Liquid ammonia at up to 24 bar has to flow from each of two titanium tanks into a titanium manifold between them, through joints that are welded and never opened. Both ends enter sockets 6.1 mm in diameter and 6 mm deep: with the floor of the tank's socket as origin and its axis as x, the manifold's socket has its floor at x 44, y 81 mm and opens back towards the tank's axis, in the same plane. The line lives at -20 to 50 °C, and each of the two yearly pieces serves one side, the second lying mirrored.

The two sockets face each other at a right angle in one plane, so a single 90° bend joins them. An elbow would add two welds to each line, and every weld is a place to leak.

I bend 6 x 1 mm titanium tube, of the same grade as the parts it is welded to. Pressure hardly counts: 2.4 MPa x 2 mm / 1 mm is about 5 MPa. The 1 mm wall is there for welding and bending.

The bend has 18 mm radius, three times the diameter, which this tube takes without folding. It leaves 26 mm straight at the tank and 63 mm at the manifold. With 6 mm of each in its socket, 20 and 57 mm stay free for the welding torch. Being flat, the same piece turned over fits the other tank.

CAD program (build123d, mm):

```python
"""Tank pipe."""

from build123d import *

TANK_Y = 88
TANK_STUB_L = 112
PIPE_D = 6
PIPE_BORE = 4
PIPE_BEND = 18
PIPE_SOCKET_L = 6
MANIFOLD_X = 150
MANIFOLD_W = 26
TANK_PIPE_LEGS = (MANIFOLD_X - TANK_STUB_L + PIPE_SOCKET_L, TANK_Y - MANIFOLD_W / 2 + PIPE_SOCKET_L)

with BuildPart() as pipe:
    with BuildLine():
        FilletPolyline((0, 0), (TANK_PIPE_LEGS[0], 0), TANK_PIPE_LEGS, radius=PIPE_BEND)
    with BuildSketch(Plane.YZ):
        Circle(PIPE_D / 2)
        Circle(PIPE_BORE / 2, mode=Mode.SUBTRACT)
    sweep()

result = pipe.part
```
